On a label applicator, this arm carries the lifting unit out from an upright base plate and lets the user shift it in two directions.

Sizes count from the arm's top, its left side and the base plate's front face.
- Slide on the plate: horizontal dovetail, 34 mm across its neck, 3 mm high, 60° flanks, middle 28 mm below the arm's top. A 4.3 mm slot along its middle allows 20 mm of travel.
- A loose jaw, 30 mm wide, grips the lower flank. An M5 screw from above draws it up, 7 mm from the left and 7.5 mm out.
- The lifting unit's clamp is 54 mm long and takes a bar 40 mm high from the right. Its hooks reach 4 mm round the bar and 1.6 mm in, with 45° flanks. Its middle sits 50 to 80 mm out.
- With the jaw slack, the arm must stay on.
- Both settings need scales. The sideways one is read against the left edge of a groove in the base plate, which lies 30 to 50 mm from the arm's left side over the travel.
- Load: 35 N of weight, 240 N when the unit lands, and a 100 N sideways push 365 mm above the arm's middle.

The sideways push governs: 100 N × 365 mm twists the arm with 36.5 N m. A 12 × 40 mm section sees 36 500/(0.27 × 40 × 12²) = 23 MPa, far below what 6061-T6 bears. The arm is milled from one block, since a joint at the foot would take that whole moment.

The foot hooks over the dovetail's upper flank along up to 53 mm. Below, a heel gives the jaw an edge to rock on, so that one M5 screw bites the lower flank and pulls the foot tight.

A 90° groove, 2.5 mm deep, runs along the top and another along the underside. The clamp's 45° flanks press on their outer sides and draw the clamp against the arm's face. At 50 mm the clamp's end stands 23 mm out, so the radius between foot and arm is 5.5 mm and ends at 22.5 mm. One of 7.5 mm would run to 24.5 mm and cost the innermost 1.5 mm of this setting.

An M4 thread through the foot holds a screw whose tip runs in the slide's slot. It ends the travel and keeps the slack arm from falling. Both scales are engraved on top, where the user looks.

The part in CadQuery (millimetres):

```python
"""Crossbeam. Hooks over the slide plate and carries the lifting unit between two V grooves. With the jaw slack, the limit screw keeps it on."""

import math
import cadquery as cq

DOVE = 3
DOVE_ANGLE = 60
DOVE_FLARE = DOVE / math.tan(math.radians(DOVE_ANGLE))
SLIDE_Z = 162
SLIDE_NECK = 34
LIMIT_X = 25
ENTRY = 0.8
BEAM_Z = 190
BEAM_T = 12
BEAM_H = 40
BEAM_L = 98
BEAM_GAP = 0.3
FOOT_W, FOOT_T, FOOT_H, HEEL_H, HEEL_Y, LIP_W, LIP_T = 30, 17, 44, 48, 11, 53, 7
VEE_X, VEE_DEEP, VEE_START, BEAM_BEVEL = 8.5, 2.5, -24, 1.5
JAW_SCREW = (7, -7.5)
CLEAR = {2.5: 2.9, 3: 3.4, 4: 4.5, 5: 5.5, 6: 6.6}
CAP = {2.5: (4.5, 2), 3: (5.5, 2.5), 4: (7, 3), 5: (8.5, 4)}      # ISO 4762: head, key
TICK_DEEP = 0.3
TICK_ANGLE = 60


def engrave(body, lines, up, deep=TICK_DEEP, angle=TICK_ANGLE):
    """V grooves along lines on a face that looks along up, with the cutter's round ends."""
    high = deep + 0.2
    half = high * math.tan(math.radians(angle / 2))
    end = (
        cq.Workplane("YZ")
        .polyline([(0, -deep), (half, 0.2), (0, 0.2)]).close()
        .revolve(180, (0, 0, 0), (0, 1, 0))
    )
    grooves = []
    for a, b in lines:
        run = cq.Vector(*b) - cq.Vector(*a)
        groove = (
            cq.Workplane("YZ")
            .polyline([(0, -deep), (half, 0.2), (-half, 0.2)]).close()
            .extrude(run.Length)
            .union(end)
            .union(end.mirror("YZ").translate((run.Length, 0, 0)))
        )
        place = cq.Location(cq.Plane(origin=a, xDir=run, normal=up))
        grooves.append(groove.solids().val().moved(place))
    return body.cut(cq.Workplane(obj=cq.Compound.makeCompound(grooves)))


HOOK_Z = SLIDE_Z + SLIDE_NECK / 2 - BEAM_Z
BEAM_TICKS = [*(((2.2 if k % 5 == 0 else 3.8, -50 - k, 0), (5.5, -50 - k, 0)) for k in range(31)),
              *(((FOOT_W + k, -0.8, 0), (FOOT_W + k, -4.5 if k % 5 == 0 else -3, 0)) for k in range(21))]
BEAM_VEES = [((VEE_X, VEE_START, z), (VEE_X, -BEAM_L - 4, z)) for z in (0, -BEAM_H)]

# beam, with its end bevelled
beam = (
    cq.Workplane("XY")
    .box(BEAM_T, BEAM_L - BEAM_GAP, BEAM_H, centered=False)
    .translate((0, -BEAM_L, -BEAM_H))
    .edges("|X and <Y").fillet(6)
)
bevel = (
    cq.Workplane("XY")
    .polyline([(0, -BEAM_L), (BEAM_BEVEL, -BEAM_L), (0, BEAM_BEVEL - BEAM_L)]).close()
    .extrude(-BEAM_H)
)
entry = (
    cq.Workplane("XY")
    .polyline([(BEAM_T, -BEAM_L), (BEAM_T, ENTRY - BEAM_L), (BEAM_T - ENTRY, -BEAM_L)]).close()
    .extrude(-BEAM_H)
)

# foot and lip
foot = (
    cq.Workplane("XY")
    .polyline([(0, -BEAM_GAP), (0, -FOOT_T), (FOOT_W, -FOOT_T), (FOOT_W, -LIP_T), (LIP_W, -LIP_T), (LIP_W, -BEAM_GAP)]).close()
    .extrude(-HEEL_H)
)
foot = foot.edges(cq.selectors.NearestToPointSelector((FOOT_W, -FOOT_T, -HEEL_H / 2))).fillet(1)
foot = foot.edges(cq.selectors.NearestToPointSelector((FOOT_W, -LIP_T, -HEEL_H / 2))).fillet(7.5)

corner = (
    cq.Workplane("XY")
    .polyline([(1, -HEEL_Y), (1, -30), (BEAM_T, -30), (BEAM_T, -FOOT_T), (25, -FOOT_T), (25, -HEEL_Y)]).close()
    .extrude(-BEAM_H)
    .edges(cq.selectors.NearestToPointSelector((BEAM_T, -FOOT_T, -BEAM_H / 2)))
    .fillet(5.5)   # corner radius, 0.5 clear of the clamp at its innermost
)

# dovetail hook
hook = (
    cq.Workplane("YZ")
    .polyline([(0, HOOK_Z), (-DOVE, HOOK_Z + DOVE_FLARE), (-DOVE, -FOOT_H), (-HEEL_Y, -FOOT_H), (-HEEL_Y, -HEEL_H), (0, -HEEL_H)]).close()
    .extrude(LIP_W)
)

beam = beam.cut(bevel).cut(entry).union(foot).union(corner).cut(hook)

for line, up in zip(BEAM_VEES, ((0, 0, 1), (0, 0, -1))):
    beam = engrave(beam, [line], up, VEE_DEEP, 90)

# jaw screw and limit screw
beam = (
    beam.faces(">Z").workplane(origin=(0, 0, 0))
    .pushPoints([JAW_SCREW])
    .cboreHole(CLEAR[5], CAP[5][0] + 1, 5 + 0.3)
)
limit_hole = (
    cq.Workplane("XZ", origin=(LIMIT_X, -DOVE, SLIDE_Z - BEAM_Z))
    .circle(4 / 2)
    .extrude(FOOT_T - DOVE)
)
beam = beam.cut(limit_hole)

result = engrave(beam, BEAM_TICKS, (0, 0, 1))
```
